A rubber track 150 mm wide turns round this wheel at the front of a 170 kg robot, at a running radius of 68 mm. Guide lugs 26 mm wide and 15 mm high run along the track's centre line. The wheel turns on two 6205 bearings (25 x 52 x 15 mm) on a fixed axle, between a shoulder 51 mm inboard of that centre line and a washer 51.3 mm outboard. In hard reverse both strands pull, 3.4 kN together. It runs in mud and grit; 100 a year.

The lugs need a free path, so I turn two discs on one hub from 6061-T6, with a 30 mm gap that leaves 2 mm on each side of a lug. Each disc is 40 mm wide, which supports the belt over 110 mm and lies almost above its own bearing. The tube between them carries little and can be 3 mm thick.

The bearings sit 4 mm below the end faces, which puts their outer sides 102 mm apart and leaves 0.3 mm of end play. The outer rings turn under a fixed load and would creep in a loose seat, so the seats are 0.03 mm under size. Aluminium outgrows steel, and about 50 °C of warming would use that up.

Six windows milled into each disc leave 5 mm spokes, a 4.5 mm rim and a 4 mm web beside the gap.

The model, in CadQuery:

```python
"""Idler."""

import cadquery as cq

LEAD = 0.5  # lead-in chamfers
BEARINGS = {  # bore, outside, width, over the inner ring
    "6205": (25, 52, 15, 33.6),
}

LUG_WIDTH = 26
GUIDE_GAP = LUG_WIDTH + 4  # between the discs of every wheel, and between the sprocket's flanges
IDLER_R = 68
IDLER_WIDTH = 110

WHEEL_SINK, HUB_WALL = 4, 3
HUB_SEAT = 0.03  # a wheel's seats lie this much under their outer rings, which turn under the load and stay tight when the hub is warm
SPOKES, SPOKE_WIDTH, SPOKE_DEPTH, WINDOW_R = 6, 5, 47, 6.5  # the windows between them have round corners
rim = IDLER_R
rim_t = 4.5

_, outside, width, _ = BEARINGS["6205"]
disc = (IDLER_WIDTH - GUIDE_GAP) / 2
half, seat, bore = IDLER_WIDTH / 2, (outside - HUB_SEAT) / 2, outside / 2 - 3
floor = half - WHEEL_SINK - width
end = [
    (bore + HUB_WALL, GUIDE_GAP / 2),
    (rim, GUIDE_GAP / 2),
    (rim, half - LEAD),
    (rim - LEAD, half),
    (seat + LEAD, half),
    (seat, half - LEAD),
    (seat, floor),
    (bore, floor),
]
part = (
    cq.Workplane("XZ")
    .polyline(end + [(radius, -z) for radius, z in reversed(end)])
    .close()
    .revolve(360, (0, 0, 0), (0, 1, 0))
)

depth = min(SPOKE_DEPTH, disc - 4)
windows = (
    cq.Workplane("XY")
    .workplane(offset=half - depth)
    .circle(rim - rim_t)
    .circle(outside / 2 + HUB_WALL)
    .extrude(depth)
)
spoke = cq.Workplane("XY").box(2 * rim, SPOKE_WIDTH, 2 * IDLER_WIDTH)
for i in range(SPOKES // 2):
    windows = windows.cut(spoke.rotate((0, 0, 0), (0, 0, 1), i * 360 / SPOKES))
windows = windows.edges("|Z").fillet(WINDOW_R)

result = part.cut(windows).cut(windows.mirror("XY"))
```
